Job: return a rocker to its middle position. The rocker links the two legs of a walking toy and swings about 16° each way. You have one per toy, 100,000 a year.

Take the rocker's pivot as origin, with x sideways and z up. The rocker has a sleeve 9.8 mm across round the pivot, and two pegs 2.5 mm across at x = ±7.7, z = 7.5. Two fixed posts of the body, 9.1 mm across, stand at x = ±11, z = 15. Everything shares a gap 4 mm deep along the pivot. Between the two pegs, and between the two posts, 12.9 mm is free.

The rocker should feel about 20 N mm as soon as it leaves the middle, from either side, and at least 225 N mm per radian beyond that. It works once or twice a second, indoors, and must not bind on the sleeve.

A single torsion spring can centre both ways if each leg rests on one peg and one post. Whichever way the rocker turns, a peg pushes one leg inward while a post holds the other.

So I wind 1.1 mm spring wire 1.5 turns round the sleeve at a mean radius of 5.89 mm. The half turn puts the legs on opposite sides, both pointing up, with their outer faces 12.9 mm apart to touch pegs and posts. They are 17 mm long and reach past the posts at 15.

With about 1.7 working turns, legs included, the rate is 206,000 x 1.1⁴ / (64 x 11.8 x 1.7) = 235 N mm per radian. The shape is drawn as fitted; winding the legs 5° open gives the first 20 N mm. At full swing the wire sees about 650 MPa, modest for spring wire.

The inside is 10.7 mm, so the coil can tighten without gripping the 9.8 mm sleeve. At 1.2 mm pitch it takes 2.9 mm of the 4 mm gap.

The part in CadQuery (millimetres):

```python
"""Hairpin spring."""

import math
import cadquery as cq

DRAFT = 1.8  # degrees; half of it on ribs and bosses
LARGE, SMALL = 2.6, 2.3  # thread-forming screws


def tan(degrees):
    return math.tan(math.radians(degrees))


WELL = {LARGE: 5.4, SMALL: 4.9}
WELL_WALL = 1.3
ROCKER_Y = (19.5, 23)
BELT_SCREW, BELT_MEET = (11, 193), -16
HAIRPIN_WIRE = 1.1
HAIRPIN_TURNS = 1.5
HAIRPIN_PITCH = 1.2
HAIRPIN_LEG = 17
HAIRPIN_R = round(BELT_SCREW[0] - WELL[LARGE] / 2 - WELL_WALL - (ROCKER_Y[0] - BELT_MEET) * tan(DRAFT / 2) - HAIRPIN_WIRE / 2, 2)

# wound about Z; its legs point to -Y
turns = cq.Wire.makeHelix(HAIRPIN_PITCH, HAIRPIN_TURNS * HAIRPIN_PITCH, HAIRPIN_R).Edges()[0]
start, end = turns.startPoint(), turns.endPoint()
leg = cq.Vector(0, HAIRPIN_LEG, 0)
path = cq.Wire.assembleEdges([
    cq.Edge.makeLine(start - leg, start),
    turns,
    cq.Edge.makeLine(end, end - leg),
])

spring = (
    cq.Workplane("XZ", origin=(HAIRPIN_R, -HAIRPIN_LEG, 0))
    .circle(HAIRPIN_WIRE / 2)
    .sweep(path, transition="transformed")
)

result = spring
```
